By a quarter turn of its lever, this rotary valve core starts a grinder's hydraulic table, or frees it for hand cranking. It turns in a honed iron bore, 20 mm wide and 46 mm deep, under an 8 mm plate with a 14 mm hole; from the bore's top, 5 mm oilways meet it 23 mm down (pump left, spool right, tank in front) and 39 mm down (the cylinder's ends, front and rear), and a 7 mm lever crosses its axis 20 mm above, pointing 14° right of straight forward when shut and turning 90° clockwise, seen from above, to open. A hub, 23 mm high and centred on the lever, sits round the core's neck, and an M5 screw in the core's top locks the lever. Open, the core must pass 7 l/min at 14 bar from pump to spool; shut, it must join the cylinder's ends and send the pump's oil to the tank, without leaking past the top; 60 a year are needed.

Two switching jobs fall to one quarter turn, so the plug carries passages at two levels. It is turned from 42CrMo4, nitrided and ground to 19.97 mm for a close, lasting fit in the iron.

- **Passages:** two parallel 6 mm holes cross it, 23 and 39 mm down. Open, the upper one links pump and spool while the lower one faces blank wall. Shut, the lower one joins the cylinder's ends.
- **Unloading:** a 5 mm hole runs from the side to the axis at the upper level. In the shut position it faces the pump and leads its oil through the upper passage to the tank.
- **Angle:** the passages lie 14° from the lever, which sets the lever's swing where the brief wants it. They are 1 mm wider than the oilways, so a few degrees of error don't throttle the flow.
- **Top:** an O-ring groove 6 mm down seals the bore. The shoulder below the 14 mm neck takes the oil's lift: 1.4 x 314 mm² = 440 N.

The model, in OpenSCAD:

```openscad
// Run plug.

$fn = 96;
eps = 0.01;

VALVE_HIGH = 67;
VALVE_SWING = 90;
PLUG_D = 20;
PLUG_DEEP = 46;
PLUG_NECK = 14;
PLUG_PLAY = 0.3;
HUB_HIGH = 23;
PLUG_RING_Z = -6;
RUN_VALVE = -121;  // the middle of the lever's swing
RUN_PLUG = RUN_VALVE + VALVE_SWING / 2;
LEVER_D = 7;
LEVER_Z = 20;
PLUG_TOP = LEVER_Z + HUB_HIGH / 2;
SPOOL_Z = 44;
OILWAY = 5;
BYPASS_Z = 28;

// The profile of an O-ring's groove on a shaft.
function ring_groove(r, z, cord) =
    let (floor_r = r - 0.76 * cord)
    [[r, z - 0.7 * cord], [floor_r, z - 0.7 * cord], [floor_r, z + 0.7 * cord], [r, z + 0.7 * cord]];

// A hole right through the plug, along x.
module cross_bore(d) {
    rotate([0, 90, 0])
        cylinder(d = d, h = 2 * PLUG_D, center = true);
}

module valve_plug() {
    r = PLUG_D / 2 - 0.015;
    neck = PLUG_NECK / 2 - 0.02;
    difference() {
        rotate_extrude()
            polygon(concat(
                [[0, -PLUG_DEEP], [r - 1, -PLUG_DEEP], [r, 1 - PLUG_DEEP]],
                ring_groove(r, PLUG_RING_Z, 2),
                [[r, -PLUG_PLAY], [neck, -PLUG_PLAY], [neck, PLUG_TOP - 0.5],
                 [neck - 0.5, PLUG_TOP], [0, PLUG_TOP]]
            ));
        translate([0, 0, LEVER_Z])
            cross_bore(LEVER_D);
        translate([0, 0, LEVER_Z])
            cylinder(d = 5, h = PLUG_TOP - LEVER_Z + eps);
    }
}

difference() {
    valve_plug();

    // feeds the spool when the lever is over
    translate([0, 0, SPOOL_Z - VALVE_HIGH])
        rotate([0, 0, VALVE_SWING - RUN_PLUG])
            cross_bore(OILWAY + 1);

    // joins the cylinder's ends for hand feed
    translate([0, 0, BYPASS_Z - VALVE_HIGH])
        rotate([0, 0, 90 - RUN_PLUG])
            cross_bore(OILWAY + 1);

    // unloads the pump
    rotate([0, 0, -RUN_PLUG])
        translate([-PLUG_D / 2 - eps, 0, SPOOL_Z - VALVE_HIGH])
            rotate([0, 90, 0])
                cylinder(d = OILWAY, h = PLUG_D / 2 + eps);
}
```
